Each of a robot's two inflatable legs has one end fixed to the body and the other on a swinging arm. Design the piece that holds both fixed ends.

Datum: midway between two M3 screws that share one axis along Y; X forward, Z up, in mm.

1. The screws pass through two plastic fins, 3.5 thick, at Y ±13. The fins reach 4.5 below the axis. A flat plate lies above at Z 4.
2. Each leg's fitting has a 1/4-28 UNF thread, 7.5 long, with a lock ring 2 thick. The fittings lie at Y ±33.5. They point down and 29° back, in line with the screw axis, and their shoulders seat 13 from it.
3. The swinging arms pivot at X 10, Z -1.5. Their sockets, 13 across and 8 to 13 from the pivot, must be stopped by this piece at 18° back from straight down.
4. Each leg pushes along its fitting with up to 3.2 N.
5. Yearly need: 5. Indoor use.

The legs push 20.5 mm outboard of the fins, so this is a bar in bending with two clamps on it. I print it in PETG with the bar and sockets on the bed. The bending then runs along the layers, and the 6.7 mm socket bores stand upright.

The bar is 7 × 5 mm. Two forks with 3 mm cheeks straddle the fins with 0.2 mm of play. Their slots run 1.6 mm into the bar, so that it gives as the screws close the cheeks. That leaves 3.4 mm of depth, where 3.2 × 20.5 N mm makes 4.9 MPa.

Heels on the forks bear under the plate. They set the 29° angle and resist the arms when these strike backward. The sockets are cut on the plane midway between fixed and swung-back sockets, so the stop is face to face.

Pockets in the inner cheeks hold the nuts. The M3 holes are drilled through each fork in one pass.

The part in build123d (millimetres):

```python
"""Rear bracket. Crossbar with both fixed sockets; the heels of its forks bear under the plate and set the rake.

The origin is the brief's datum, but Z runs up along the fittings: in place the part is turned 29° about Y, with its sockets backward.
PLATE_LOW, BRACKET_X, BRACKET_Z and rear_stop() count from midway between the arms' pivots, with Z straight up.
"""

import math
from collections import namedtuple
from build123d import *

Screw = namedtuple("Screw", "d pitch head key flats nut lock hole")
M3 = Screw(3, 0.5, 5.5, 2.5, 5.5, 2.4, 4, 3.3)
POCKET_PLAY, POCKET_DEPTH = 0.1, 1.5  # the nuts are drawn into these pockets, which keep them from turning
LEAD_IN = 0.3
PLATE_LOW = 5.5
FIN_Y = 13
FIN_T = 3.5
BRACKET_X, BRACKET_Z = -10, 1.5
LIMB_Y = 33.5
RAKE = 29
SWING_BACK = -18
SOCKET_TOP, SOCKET_LOW = 8, 13
SOCKET_FLATS, SOCKET_CORNER_R, SOCKET_BORE = 13, 3, 6.7
BAR_W = 7
CHEEK_T = 3
BRACKET_HUB_R, BRACKET_HEEL, BRACKET_BLEND = 4.5, 6, 2
FORK_DEPTH = 9.6
CLAMP_SLOT = FIN_T + 0.2  # a push fit, which the bracket's screws close
ON_FLOOR = (Align.CENTER, Align.CENTER, Align.MIN)


def side_plane(y):
    """A sketch plane at that Y, with the part's own X and Z as its axes."""
    return Plane.XZ.offset(-y)


def toward(angle):
    """The way in the side plane that lies this many degrees forward of straight down."""
    return Vector(math.sin(math.radians(angle)), 0, -math.cos(math.radians(angle)))


def nut_pocket(size, turn=0):
    with BuildSketch() as pocket:
        RegularPolygon((size.flats + POCKET_PLAY) / 2, 6, major_radius=False, rotation=turn)
    return pocket.sketch


def mouths(part, bore):
    return [e for e in part.edges().filter_by(GeomType.CIRCLE) if abs(e.radius - bore / 2) < 0.01]


def socket_bar(width, start, sockets):
    """Plan of a bar from Y = start to its eight-sided sockets."""
    ends = [start, *sockets]
    with BuildSketch() as plan:
        with Locations([(0, y) for y in sockets]):
            RegularPolygon(SOCKET_FLATS / 2, 8, major_radius=False, rotation=22.5)
        with Locations((0, (min(ends) + max(ends)) / 2)):
            Rectangle(width, max(ends) - min(ends))
        fillet([v for v in plan.vertices() if abs(v.Y) > LIMB_Y - SOCKET_FLATS], SOCKET_CORNER_R)
        with Locations([(0, y) for y in sockets]):
            Circle(SOCKET_BORE / 2, mode=Mode.SUBTRACT)
    return plan.sketch


def cheek_planes(fin_y, slot):
    return [side_plane(fin_y + side * (slot + CHEEK_T) / 2) for side in (-1, 1)]


def blend(y, side, radius):
    """Section of the fillet between the top of a bar and the face of a cheek at that Y."""
    with BuildSketch() as corner:
        with Locations((y + side * radius / 2, radius / 2 - SOCKET_TOP)):
            Rectangle(radius, radius)
        with Locations((y + side * radius, radius - SOCKET_TOP)):
            Circle(radius, mode=Mode.SUBTRACT)
    return corner.sketch


def rear_stop():
    """The plane on which a hinged socket meets the fixed one at the end of the backward swing; its Z points forward."""
    middle = (SOCKET_TOP + SOCKET_LOW) / 2
    fixed, hinged = Vector(BRACKET_X, 0, BRACKET_Z) + toward(-RAKE) * middle, toward(SWING_BACK) * middle
    return Plane((fixed + hinged) / 2, x_dir=(0, 1, 0), z_dir=toward(90 + (SWING_BACK - RAKE) / 2)).location


under_plate = Rot(0, 0, RAKE) * Pos(0, PLATE_LOW - BRACKET_Z)
heel = [(under_plate * Pos(x, 0)).position for x in (0, -BRACKET_HEEL)]
with BuildPart() as bracket:
    with BuildSketch(Plane.XY.offset(-SOCKET_LOW)):
        add(socket_bar(BAR_W, 0, (-LIMB_Y, LIMB_Y)))
    extrude(amount=SOCKET_LOW - SOCKET_TOP)
    chamfer(mouths(bracket, SOCKET_BORE), LEAD_IN)
    with Locations((Pos(BRACKET_X, 0, BRACKET_Z) * Rot(0, RAKE, 0)).inverse() * rear_stop()):  # stop faces
        Box(3 * LIMB_Y, SOCKET_FLATS, SOCKET_FLATS, align=ON_FLOOR, mode=Mode.SUBTRACT)
    with BuildSketch(*cheek_planes(FIN_Y, CLAMP_SLOT), *cheek_planes(-FIN_Y, CLAMP_SLOT)):
        Circle(BRACKET_HUB_R)
        Polygon((-BAR_W / 2, -SOCKET_LOW), (BAR_W / 2, -SOCKET_LOW), (BAR_W / 2, -SOCKET_TOP), (BRACKET_HUB_R, 0),
                *[(p.X, p.Y) for p in heel], align=None)
        with Locations(under_plate):
            Rectangle(3 * BRACKET_HEEL, BRACKET_HEEL, align=(Align.CENTER, Align.MIN), mode=Mode.SUBTRACT)
        Circle(M3.hole / 2, mode=Mode.SUBTRACT)
    extrude(amount=CHEEK_T / 2, both=True)
    # the slots run on into the bar, which gives as the screws draw the cheeks onto the fins
    with Locations([(0, side * FIN_Y, -FORK_DEPTH) for side in (-1, 1)]):
        Box(BAR_W, CLAMP_SLOT, FORK_DEPTH, align=ON_FLOOR, mode=Mode.SUBTRACT)
    with BuildSketch(Plane.YZ):
        add([blend(y + side * (CLAMP_SLOT / 2 + CHEEK_T), side, BRACKET_BLEND) for y in (-FIN_Y, FIN_Y) for side in (-1, 1)])
    extrude(amount=BAR_W / 2, both=True)
    with BuildSketch(*[side_plane(side * (FIN_Y - CLAMP_SLOT / 2 - CHEEK_T)) for side in (-1, 1)]):
        add(nut_pocket(M3, RAKE))
    extrude(amount=POCKET_DEPTH, both=True, mode=Mode.SUBTRACT)

result = bracket.part
```
